In a generator's alternator, a fan on the shaft draws cooling air past the windings. Without a partition, air that has left the blades would slip back and go round again. Design that partition.

All places are along the axis from the drive end of the steel housing:
- The housing is bored 499 down to a shoulder at 12, where the bore drops to 496. The partition seats there.
- The fan stands outside the housing, but its blade tips reach in as far as 4. They run from diameter 284 to 446.
- The windings' ends begin at 25 and need at least 10 of air to any earthed metal.
- Keep at least 3 from the blades.
- The rotor, 316 across, is threaded through from the drive end after the partition is fixed for good.
- Flow is 0.45 m³/s of hot air, at 1,500 rpm.
- One per machine, 300 machines a year.

A flat ring is enough: it closes the outer part of the housing and leaves the middle open to the fan's eye.

Its bore is 360. It has to pass the 316 rotor, and does so with 22 a side. It must also cover the outer part of the blades, and from diameter 360 to 446 it overlaps them by 43 all round, which blocks the way back. The opening passes 0.45 m³/s at roughly 5 m/s.

The outside is 498.5, so it drops into the 499 seat and rests on the shoulder, square to the axis without a jig. There it is welded.

At 3 thick it lies from 9 to 12. That leaves 5 to the blade tips and 13 to the windings, so both limits hold.

S235 welds to the steel housing and doesn't mind the heat. The ring has no folds, and is simply laser-cut from sheet.

CAD program (OpenSCAD, mm):

```openscad
// Air baffle. Leads the air from the end turns into the eye of the fan.
// The axis is x, which runs into the housing; x = 0 is the face toward the fan, 9 from the housing's drive end.

$fn = 360;

TANK_T = 3;
AIR_BAFFLE_SEAT_D = 499;
SEAT_PLAY = 0.5;
AIR_BAFFLE_BORE = 360;

eps = 0.01;

rotate([90, 0, 90])
    difference() {
        cylinder(d = AIR_BAFFLE_SEAT_D - SEAT_PLAY, h = TANK_T);
        translate([0, 0, -eps])
            cylinder(d = AIR_BAFFLE_BORE, h = TANK_T + 2 * eps);
    }
```
